All plugs from a robot's control cabinet meet the arm in one box behind its base.

Datum: the base's upright joint face (x = 0, box toward −x), the middle plane (y = 0) and the floor (z = 0), in mm.

- Base: M10 threads at y 0, z 140 and at y ±150, z 100. Its cable opening is 230 wide, up to z 122. Its top lies at z 205, and one flat lid covers base and box, held to the box by two M5 screws at x −210, y ±238.
- Facing away from the base: two size 24 B power sockets (M4 at 130 × 32), one M25 × 1.5 and one M32 × 1.5 socket.
- On the +y side: seven M16 × 1 push-buttons.
- Inside: boards of 150 × 100 and 130 × 70, each with six M3 screws; a battery on two M3, 76 apart; an M5 earth screw and an M6 cable clip.
- Plugged cables pull with 200 N.
- Dust and coolant spray must stay out; condensation must get out.
- 500 a year.

Sockets, buttons, boards and clips all need threads at different heights and angles. In a sheet-metal box each would be a welded stud or nut, and each weld a possible leak. One sand casting in aluminium A356 has them all as bosses and posts, and is then milled at the rim and the joint face, drilled and tapped.

The box is 516 wide and 180 high, with its underside level with the base's, 25 above the floor. Side walls are 6 to 7 mm. The rear wall is about 12, which gives the round sockets their thread. The floor is 9.5, so that it can feed the fourteen board and battery posts as the metal freezes.

The three M10 screws lie behind the socket openings, so a driver reaches them straight through before the sockets go in. A groove round the open top holds a cord seal, inside the lid's screws. The joint face has no groove and is closed with sealant. An M20 × 1.5 thread through the floor takes a drain plug with a baffle and filter, which lets condensed water out.

A plain open hole would also let in dust and the coolant that splashes up from the ground, 25 below. The plug's head seals on a spot face 1 deep in the cast underside, which leaves 8.5 of thread. The plug's own thread is therefore 8 long: it ends 0.5 under the floor inside, and holds no water back. Its head is at most 15 high, so that the whole plug, 23 long, can be screwed out in the 26 between spot face and ground.

CAD program (CadQuery, mm):

```python
"""Connector box. Here x = 0 is the arm's upright first axis, so the base's joint face lies at x = -410; y and z are the brief's."""

import math
import cadquery as cq

DOWN = cq.Location((0, 0, 0), (1, 0, 0), 180)
FAR = cq.Location((0, 0, 0), (1, 0, 0), -90)
FRONT = cq.Location((0, 0, 0), (0, 1, 0), 90)
REAR = cq.Location((0, 0, 0), (0, 1, 0), -90)
QUARTER = cq.Location((0, 0, 0), (0, 0, 1), 90)
STOCK = 3  # on cast faces that are machined
GROOVE = 2.4
GROOVE_WIDTH = 4
PITCH = {3: 0.5, 4: 0.7, 5: 0.8, 6: 1, 8: 1.25, 10: 1.5, 12: 1.75, 16: 2, 20: 2.5, 24: 3}
CLEAR = {3: 3.4, 4: 4.5, 5: 5.5, 6: 6.6, 8: 9, 10: 11, 12: 13.5, 16: 17.5, 20: 22, 24: 30}


def pos(x, y, z=0):
    return cq.Location((x, y, z))


def lifted(places, height):
    return [place * pos(0, 0, height) for place in places]


def oblong(x0, x1, y0, y1, r):
    return [(x0, y0, r), (x1, y0, r), (x1, y1, r), (x0, y1, r)]


def mirrored(half):
    """A whole outline from the half that lies below the x axis, taken toward +x."""
    return [*half, *[(x, -y, r) for x, y, r in reversed(half)]]


def outline(points, inset=0, z=0):
    """A polygon with rounded corners (x, y, radius), taken anticlockwise and drawn 'inset' within itself."""
    arcs = []
    for k, (x, y, r) in enumerate(points):
        here = cq.Vector(x, y, z)
        back, on = ((cq.Vector(*points[i % len(points)][:2], z) - here).normalized() for i in (k - 1, k + 1))
        inward = (back + on).normalized()
        centre = here + inward * (r / math.sin(math.acos(back.dot(on)) / 2))
        normals = cq.Vector(-back.y, back.x, 0), inward * -1, cq.Vector(on.y, -on.x, 0)
        arcs.append([centre + normal * (r - inset) for normal in normals])
    edges = []
    for arc, ahead in zip(arcs, arcs[1:] + arcs[:1]):
        edges.append(cq.Edge.makeThreePointArc(*arc))
        edges.append(cq.Edge.makeLine(arc[2], ahead[0]))
    return cq.Wire.assembleEdges(edges)


def slab(points, layers):
    """A body lofted through layers (height, inset), or (height, inset, another outline)."""
    wires = [outline(other[0] if other else points, inset, h) for h, inset, *other in layers]
    return cq.Workplane(obj=cq.Solid.makeLoft(wires, True))


def prism(points, low, high, at=pos(0, 0)):
    return cq.Solid.extrudeLinear(outline(points, 0, low), [], cq.Vector(0, 0, high - low)).moved(at)


def spun(profile, places):
    """A profile (radius, height) revolved about z, at each place."""
    tool = cq.Workplane("XZ").polyline(profile).close().revolve(360, (0, 0, 0), (0, 1, 0)).val()
    return cq.Workplane().newObject([tool.moved(place) for place in places])


def peg(profile, places):
    """The same, closed along the axis."""
    return spun([(0, profile[0][1]), *profile, (0, profile[-1][1])], places)


def mouth(d, sink, above):
    if sink:
        return [(sink[0] / 2, above), (sink[0] / 2, -sink[1]), (d / 2, -sink[1])]
    return [(d / 2, above)]


def through(places, d, depth, sink=(), above=1):
    """Like holes right through a wall; z points out of each mouth."""
    return peg([*mouth(d, sink, above), (d / 2, -depth - 1)], places)


def tapped(places, size, depth, sink=()):
    """Like blind holes. A thread is drawn at its major diameter, depth long."""
    core = (size - PITCH[size]) / 2
    drilled = depth + 3 * PITCH[size]
    return spun([(0, 1), *mouth(size, sink, 1), (size / 2, -depth), (core, -depth), (core, -drilled), (0, -drilled - 0.6 * core)], places)


def pair(at, distance):
    return [at * pos(x, 0) for x in (-distance / 2, distance / 2)]


PAD = 25
NECK_X, NECK_TOP = -410, 205  # the connector box's seat
QUARTERS = [(1, 1), (-1, 1), (-1, -1), (1, -1)]
BOX_SCREWS = [pos(NECK_X, y, z) * REAR for y, z in ((0, 140), (-150, 100), (150, 100))]  # the driver reaches them through the sockets' holes
LID_REAR = [pos(-620, y, NECK_TOP) for y in (-238, 238)]
BOX_BACK = -625
BOX_HALF = 258
BOX_FLARE = 20
BOX_WALL = 6
BOX_PAD = 15
BOX_FLOOR = 9.5  # thick enough to feed the posts that stand on it
BOX_FACE = pos(BOX_BACK, 0, 100) * REAR
POWER_AT, WRIST_POWER_AT, SIGNAL_AT, PROCESS_AT = (BOX_FACE * pos(*at) for at in ((-28, 0), (28, 0), (0, -150), (0, 150)))
BASE_SOCKETS = [(25, SIGNAL_AT), (32, PROCESS_AT)]
POWER_SCREWS = [pos(16 * sx, 65 * sy) for sx, sy in QUARTERS]
BOARD_Z = 46
MEASURING_BOARD, BRAKE_BOARD = (150, 100), (130, 70)
MEASURING_AT, BRAKE_AT, BATTERY_AT = (pos(x, y, BOARD_Z) * QUARTER for x, y in ((-545, -150), (-565, 170), (-490, 165)))
BATTERY_EARS = 76
BUTTONS = [pos(x, BOX_HALF - 3, z) * FAR for z, row in ((165, (-500, -545, -590)), (130, (-500, -545, -590)), (95, (-545,))) for x in row]
BUTTON_THREAD = 16
BOX_RIM = mirrored([(-612, -228, 10), (-596, -244, 10), (-473, -244, 46), (-423, -205, 10)])  # the lid's seal runs round it, inside the screws
BOX_GROOVE = -6
BOX_CLIP = 50
CLIP_Z = 60
EARTH_POST, BOX_CLIP_AT = pos(-545, 82, BOARD_Z), pos(-452, BOX_CLIP / 2 + 10, CLIP_Z)


def board_holes(size):
    return [pos(sx * (size[0] / 2 - 5), sy * (size[1] / 2 - 5)) for sx in (-1, 0, 1) for sy in (-1, 1)]


def box_plan(back):
    return mirrored([(back, -BOX_HALF, 14), (-468, -BOX_HALF, 60), (NECK_X + 5.5, -208, 10)])


BOX_POSTS = [at * hole for at, size in ((MEASURING_AT, MEASURING_BOARD), (BRAKE_AT, BRAKE_BOARD)) for hole in board_holes(size)] + pair(BATTERY_AT, BATTERY_EARS)


def box_pattern():
    flared = box_plan(BOX_BACK - BOX_FLARE)
    body = slab(box_plan(BOX_BACK - 4), [(PAD, 3.6), (150, 1.1), (188, 0.4, flared), (NECK_TOP + STOCK, 0, flared)])
    return body.faces("<Z").edges().fillet(5)


def box_core():
    """The cavity, less the posts and bosses that stand in it."""
    inner = mirrored([(BOX_BACK + 3, -BOX_HALF, 14), (-472, -BOX_HALF, 60), (NECK_X - 4, -212, 14)])
    return (
        slab(inner, [(PAD + BOX_FLOOR, BOX_WALL + 3.6), (NECK_TOP - 14, BOX_WALL + 1.5)])
        .faces("<Z").edges().fillet(3)
        .cut(peg([(5.5, -20), (5, 1)], BOX_POSTS))
        .cut(peg([(4, -50), (13, -25), (11, 0)], LID_REAR))
        .cut(peg([(16, 0), (12, BOX_PAD)], BOX_SCREWS))
        .cut(peg([(15, -11), (17, 0)], BUTTONS))
        .cut(peg([(10, PAD + 1 - BOARD_Z), (8, 1)], [EARTH_POST]))
        .cut(peg([(10, PAD + 1 - CLIP_Z), (8, 1)], [BOX_CLIP_AT]))
    )


neck = slab(oblong(NECK_X - 30, NECK_X + 40, -108, 108, 12), [(50, 3.6), (NECK_TOP + STOCK, 0)]).cut(
    cq.Workplane(origin=(NECK_X - 30.5, -150, 122)).box(37.5, 300, 100, centered=False)
)

# The casting
box = (
    box_pattern()
    .cut(box_core())
    .cut(slab(BOX_RIM, [(NECK_TOP - 15, 0), (NECK_TOP + STOCK, 0), (NECK_TOP + 40, 2.5)]))
    .cut(neck)
)
for at in (POWER_AT, WRIST_POWER_AT):
    box = box.cut(prism(oblong(-18, 18, -55, 55, 3), -20, 8, at))

# Milled faces
box = box.cut(prism(oblong(-680, -380, -280, 280, 12), 0, 12, pos(0, 0, NECK_TOP)))
box = box.cut(prism(oblong(-110, 110, -240, 240, 12), 0, 12, pos(NECK_X, 0, 115) * FRONT))
for at in (POWER_AT, WRIST_POWER_AT):
    box = box.cut(prism(oblong(-25, 25, -76, 76, 12), 0, 8, at))

# The lid's O-ring groove
outer, inner = (outline(BOX_RIM, BOX_GROOVE - side * GROOVE_WIDTH / 2, NECK_TOP - GROOVE) for side in (1, -1))
box = box.cut(cq.Solid.extrudeLinear(outer, [inner], cq.Vector(0, 0, GROOVE + 1)))

# Holes
for d, at in BASE_SOCKETS:
    box = box.cut(through([at * pos(0, 0, 4)], d, 20, sink=(d + 12, 4), above=8))
box = (
    box.cut(tapped(lifted(BOX_POSTS, 2), 3, 11, sink=(16, 2)))
    .cut(tapped(LID_REAR, 5, 12))
    .cut(through([at * DOWN for at in BOX_SCREWS], CLEAR[10], BOX_PAD))
    .cut(through([at * screw for at in (POWER_AT, WRIST_POWER_AT) for screw in POWER_SCREWS], 4, 14))
    .cut(through(lifted(BUTTONS, 3), BUTTON_THREAD, 15, sink=(26, 3)))
    .cut(tapped(lifted([EARTH_POST], 2), 5, 12, sink=(20, 2)))
    .cut(tapped(lifted([BOX_CLIP_AT], 2), 6, 13, sink=(20, 2)))
    .cut(through([pos(-450, -150, PAD) * DOWN], 20, BOX_FLOOR, sink=(32, 1)))  # takes a drain plug with baffle and filter, which lets condensed water out
)

result = box
```
